This panel closes the underside of a small test rover's body and carries its electronics box. It fills the opening between four walls whose inner faces are 436 mm apart lengthwise and 366 mm across. All positions are from its centre. Metal angles run along all four edges above it, and M4 screws from below enter them at x = ±208, ±124.8 and ±41.6 with y = ±173, and at x = ±208 with y = 0 and ±86.5. The walls are put on after the panel, and are screwed to the same angles. Four M3 screws from below hold the box's rubber mounts at x = ±42, y = ±63. An overhead cord pulls up to 100 N on four pillars above the screws at x = ±41.6, y = ±173. The rover works in fine dry dust, its mass is tight, and two panels are needed a year.

The job is to close the box and hold light equipment. The cord's pull reaches the angles at four screws, 25 N each, so the panel itself needs little strength. I use 2 mm phenolic laminate. A full sheet of 436 x 366 mm weighs about 0.45 kg, where aluminium of that thickness would weigh 0.86 kg.

At two a year it is routed flat from sheet, outline and holes together, with no tooling. The outline fills the opening edge to edge, so the walls cover the cut edges and leave no planned gap for dust. As they are put on after the panel, it needn't slide into an opening of its own size. Where an edge is routed 0.2 mm off, its angle can be set flush with it, since an M4 screw has 0.25 mm of play to each side in a 4.5 mm hole.

Eighteen 4.5 mm holes follow the edge screws and four 3.4 mm holes take the mounts. They are plain clearance holes, since the threads are in the metal above and laminate holds a fine thread poorly.

The part in CadQuery (millimetres):

```python
"""Floor panel."""

import cadquery as cq

CLEAR = {2: 2.2, 2.5: 2.7, 3: 3.4, 4: 4.5, 6: 6.6, 8: 8.4}  # clearance holes
LENGTH = 440
WIDTH = 370
PANEL = 2
RAIL_GAUGE = 10
EDGE = PANEL + RAIL_GAUGE
SCREW_X = [(k / 5 - 0.5) * (LENGTH - 2 * EDGE) for k in range(6)]
SCREW_Y = [(k / 4 - 0.5) * (WIDTH - 2 * EDGE) for k in range(5)]
DECK_SCREWS = [(x, y) for x in SCREW_X for y in SCREW_Y if x in SCREW_X[::5] or y in SCREW_Y[::4]]
MOUNTS = [(x, y) for x in (-42, 42) for y in (-63, 63)]

result = (
    cq.Workplane("XY")
    .rect(LENGTH - 2 * PANEL, WIDTH - 2 * PANEL)
    .extrude(PANEL)
    .workplane(origin=(0, 0, 0))
    .pushPoints(DECK_SCREWS)
    .circle(CLEAR[4] / 2)
    .cutThruAll()
    .workplane(origin=(0, 0, 0))
    .pushPoints(MOUNTS)
    .circle(CLEAR[3] / 2)
    .cutThruAll()
)
```
